This part closes the bottom of a steel file cabinet and ties its walls together. Positions are from the middle of the cabinet's front face, at floor level.

- Side walls: inner faces 900.4 mm apart, lower edges 4 mm up. Their front posts leave an opening of 864 mm and reach 14 mm back.
- Rear wall: front face 500.4 mm back.
- Two cross beams underneath, tops 47 mm up, centred 30 and 460 mm back. Levelling feet stand in them 415 mm left and right, and are turned from above with a 4 mm hex key.
- A 16.6 kg ballast plate stands at the rear, its lower edge 48 mm up.
- The lowest drawer front starts 51 mm up; the gap below it is 3 mm.
- The part closes the front between the posts.
- A 6 mm jig pin locates each wall 170 mm back and 19 mm up.
- Up to 210 kg passes from the walls to the beams.
- 20,000 a year, indoors.

The part has to join three walls, carry the ballast and show a clean front rail. One sheet of 1 mm DC01, pierced and blanked in one stroke and then folded into a pan, does all three. On the beams at 47 mm, its deck lies at the 48 mm the ballast needs.

The flanges are 44 mm deep, so they end level with the walls at 4 mm and give ample room for spot welds. Side and rear flanges stop short of the corners, which keeps the folds free of each other.

At the front the deck narrows to 863.6 mm for its first 15 mm. It passes between the posts with a 0.2 mm seam each side and clears their 14 mm returns. The front rail has a 14 mm return along its lower edge, which stiffens it.

Four 14 mm holes lie over the feet and let the hex key through. A 6 mm hole in each side flange takes the jig pin.

The model, in OpenSCAD:

```openscad
// Base. x = 0 in the middle and y = 0 on the front face; z = 0 is the deck's top, 48 mm above the floor.

$fn = 96;

PANEL_T = 0.8;
DECK_T = 1;
RELIEF = 2.5;  // thicknesses by which a flange stops short of a corner
WIDTH = 902;
DEPTH = 502;
POST = 19;
BASE_RAIL = 44;
SEAM = 0.2;
RETURN = 14;
WALL_X = WIDTH / 2 - PANEL_T;
OPENING_X = WIDTH / 2 - POST;
BACK_Y = DEPTH - 2 * PANEL_T;
// with the bottom drawer taken out, a hex key reaches each glide
GLIDE_X = [-415, 415];
GLIDE_Y = [30, 460];
ACCESS_D = 14;
// the welding jig pins each side to the base through this hole
JIG_D = 6;
JIG_Y = 170;
JIG_Z = 15;

short = RELIEF * DECK_T;
behind_post = RETURN + 1;
bend = 2 * DECK_T;  // outside radius; the inside radius is DECK_T
eps = 0.01;

// points of a quarter bend about c, from angle a to angle b
function arc(c, r, a, b) =
    let (n = $fn / 4)
    [for (i = [0:n]) let (t = a + (b - a) * i / n) c + r * [cos(t), sin(t)]];

// extrudes a profile drawn in y and z to both sides of x = 0
module across(length) {
    rotate([90, 0, 90])
        linear_extrude(length, center = true)
            children();
}

// front rail, between the posts
module rail() {
    top = [bend, -bend];
    bottom = [bend, bend - BASE_RAIL];
    across(2 * (OPENING_X - SEAM))
        polygon(concat(
            [[behind_post + eps, 0]],  // runs into the deck
            arc(top, bend, 90, 180),
            arc(bottom, bend, 180, 270),
            [[RETURN, -BASE_RAIL], [RETURN, DECK_T - BASE_RAIL]],
            arc(bottom, bend - DECK_T, 270, 180),
            arc(top, bend - DECK_T, 180, 90),
            [[behind_post + eps, -DECK_T]]
        ));
}

// deck and rear flange
module deck() {
    rear = [BACK_Y - bend, -bend];
    across(2 * (WALL_X - short))
        polygon(concat(
            [[BACK_Y, -BASE_RAIL]],
            arc(rear, bend, 0, 90),
            [[behind_post, 0], [behind_post, -DECK_T]],
            arc(rear, bend - DECK_T, 90, 0),
            [[BACK_Y - DECK_T, -BASE_RAIL]]
        ));
}

// side flanges
module sides() {
    right = [WALL_X - bend, -bend];
    left = [bend - WALL_X, -bend];
    translate([0, behind_post, 0])
        rotate([90, 0, 180])
            linear_extrude(BACK_Y - short - behind_post)
                polygon(concat(
                    [[WALL_X, -BASE_RAIL]],
                    arc(right, bend, 0, 90),
                    arc(left, bend, 90, 180),
                    [[-WALL_X, -BASE_RAIL], [DECK_T - WALL_X, -BASE_RAIL]],
                    arc(left, bend - DECK_T, 180, 90),
                    arc(right, bend - DECK_T, 90, 0),
                    [[WALL_X - DECK_T, -BASE_RAIL]]
                ));
}

module access_holes() {
    for (x = GLIDE_X, y = GLIDE_Y)
        translate([x, y, -DECK_T - eps])
            cylinder(d = ACCESS_D, h = DECK_T + 2 * eps);
}

module jig_holes() {
    translate([0, JIG_Y, JIG_Z - BASE_RAIL])
        across(WIDTH)
            circle(d = JIG_D);
}

difference() {
    union() {
        rail();
        deck();
        sides();
    }
    access_holes();
    jig_holes();
}
```
